A small release lever has to return to its upper stop and stay there while its mount shakes at 42 m/s². The lever weighs about 3 g and turns through 35° on a 3 mm axle. Give it at least 10 N mm at rest and no more than 40 N mm when fully pressed.

The spring lives between the lever's two arms, which are 9.5 mm apart and 3 mm thick. It can push against the pocket's flat roof, 3.3 mm above the axle's centre and reaching 6.7 mm behind it. On the lever, it can push up on the underside of one arm, 1 mm above the axle's centre and 9 to 13 mm in front. Water and ethanol get in. Quantity: 1,500 a year.

A torsion coil fits round the axle and needs no extra seat. I use 0.7 mm stainless spring wire with nine turns at 2.2 mm mean radius. The coil is 8.4 mm long, which fits between the arms, and its 3.7 mm bore is too wide to grip the axle.

The rate is 190,000 × 0.7⁴ / (64 × 4.4 × 9) = 18 N mm per radian. The shape here is the fitted one; the free coil is wound 55° more open. With the coil centred on the axle, that gives 17 N mm at rest and 28 N mm after another 35°. But both legs push up, so the coil settles 0.35 mm onto the axle. This unwinds it by 0.35 / 5.7 + 0.35 / 9.7 = 0.1 radian and takes off nearly 2 N mm, which leaves about 15.5 and 26.5 N mm, still between the 10 and the 40. Shaking asks for only about 2 N mm. Even at 28 N mm, the coil's inside sees 1.13 × 32 × 28 / (π × 0.7³) = 940 MPa, which hard-drawn 301 carries.

The 6 mm rear leg lies against the pocket's roof. The front leg turns sideways through a 1.5 mm bend into a short tang, which reaches under the full thickness of one arm.

The model, in CadQuery:

```python
"""Return spring, in its fitted shape.

The axle's centre line is Z; X points up and Y to the front. In place, the
spring is turned about Z by FIXED_RISE, which lifts the rear leg's end to the roof.
"""

import math
import cadquery as cq

SOLE_Z = 12
CHEEK_DEPTH = 4.8
AXLE_D = 3
AXLE_Z = SOLE_Z + AXLE_D / 2
ARM_THROAT = 1
WIRE_D = 0.7
COIL_R = 2.2
COIL_PITCH = 0.85
COIL_TURNS = 9
FIXED_LEG, MOVING_LEG, TANG_L, TANG_R = 6, 8, 2.5, 1.5
FIXED_UP, TANG_UP = SOLE_Z + CHEEK_DEPTH - AXLE_Z - WIRE_D / 2, ARM_THROAT - WIRE_D / 2
FIXED_RISE, MOVING_RISE = (
    math.degrees(math.asin(up / math.hypot(leg, COIL_R)) - math.atan(COIL_R / leg))
    for leg, up in ((FIXED_LEG, FIXED_UP), (MOVING_LEG + TANG_R, TANG_UP))
)
COIL_ANGLE = 360 * COIL_TURNS - FIXED_RISE - MOVING_RISE

coil = cq.Wire.makeHelix(COIL_PITCH, COIL_PITCH * COIL_ANGLE / 360, COIL_R).Edges()[0]
fixed = cq.Edge.makeSpline(
    [cq.Vector(COIL_R, -FIXED_LEG, 0), coil.startPoint()],
    tangents=[cq.Vector(0, 1, 0), coil.tangentAt(0)],
)
turn = math.radians(COIL_ANGLE)
way, side = cq.Vector(-math.sin(turn), math.cos(turn), 0), cq.Vector(0, 0, 1)
leg_end = coil.endPoint() + way * MOVING_LEG
moving = cq.Edge.makeSpline([coil.endPoint(), leg_end], tangents=[coil.tangentAt(1), way])
knee_end = leg_end + (way + side) * TANG_R
knee = cq.Edge.makeTangentArc(leg_end, way, knee_end)
tang = cq.Edge.makeLine(knee_end, knee_end + side * TANG_L)
path = cq.Wire.assembleEdges([fixed, coil, moving, knee, tang]).clean()

result = (
    cq.Workplane("XZ", origin=(COIL_R, -FIXED_LEG, 0))
    .circle(WIRE_D / 2)
    .sweep(cq.Workplane(obj=path), transition="transformed")
)
```
